Between the end wheels of each rubber track on a panel-washing robot, rollers press the lower run onto the glass. Each rides on the tips of the track's teeth. The track is 60 mm wide, and a guide rib 8 mm wide along its middle stands 2.3 mm above the tooth tips. The roller turns on two ball bearings, 28 mm outside and 8 mm wide, whose outer faces are 60 mm apart, centred on the track; a 16 mm axle collar runs between them. Upper and lower guide ribs leave 59 mm of height inside the track, and the axle's height can be set to suit. Crossing a step with a snagged hose, one roller may carry 360 N. It runs in dirty water at up to 0.31 m/s, and 1,600 are made each year.

The load is small, so bearings and rib decide the shape. A 44 mm outside diameter leaves 8 mm of wall round the 28 mm bearings and stays well inside the 59 mm height.

A groove 9 mm wide and 3 mm deep passes the guide rib with 0.5 mm at each side and 0.7 mm under it. The teeth therefore carry the load, while the groove's walls keep the track from wandering.

It is turned from thick-walled 6061-T6 tube, which saves drilling out the middle, and anodised against wear and wet. Each end has a seat 8 mm deep, bored to 27.98 mm so that the outer ring is a light press fit. Between the seats the 24 mm bore forms the shoulders and clears the axle's collar by 4 mm all round. At 60 mm long, the roller supports the track's whole width. Half-millimetre chamfers lead the bearings in.

The part in OpenSCAD (millimetres):

```openscad
// Road roller.

$fn = 96;

EDGE = 0.5; // lead-in chamfer
B6001 = [12, 28, 8, 17.1];
SEAT_PRESS = 0.02; // N7 in aluminium: it grips up to 74 C, and retaining compound holds the ring beyond
TRACK_W = 60;
GUIDE_GROOVE = 9;
ROLLER_GROOVE_D = 38;
WHEEL_BORE = 24;
ROLLER_D = 44;
SEAT_Y = TRACK_W / 2 - B6001[2];
SEAT_D = B6001[1] - SEAT_PRESS;

module roller() {
    rotate_extrude()
        polygon([
            // tread and guide groove, going up
            [ROLLER_D / 2 - EDGE, -TRACK_W / 2],
            [ROLLER_D / 2, -TRACK_W / 2 + EDGE],
            [ROLLER_D / 2, -GUIDE_GROOVE / 2],
            [ROLLER_GROOVE_D / 2, -GUIDE_GROOVE / 2],
            [ROLLER_GROOVE_D / 2, GUIDE_GROOVE / 2],
            [ROLLER_D / 2, GUIDE_GROOVE / 2],
            [ROLLER_D / 2, TRACK_W / 2 - EDGE],
            [ROLLER_D / 2 - EDGE, TRACK_W / 2],
            // bearing seats and bore, going down
            [SEAT_D / 2 + EDGE, TRACK_W / 2],
            [SEAT_D / 2, TRACK_W / 2 - EDGE],
            [SEAT_D / 2, SEAT_Y],
            [WHEEL_BORE / 2, SEAT_Y],
            [WHEEL_BORE / 2, -SEAT_Y],
            [SEAT_D / 2, -SEAT_Y],
            [SEAT_D / 2, -TRACK_W / 2 + EDGE],
            [SEAT_D / 2 + EDGE, -TRACK_W / 2],
        ]);
}

roller();
```
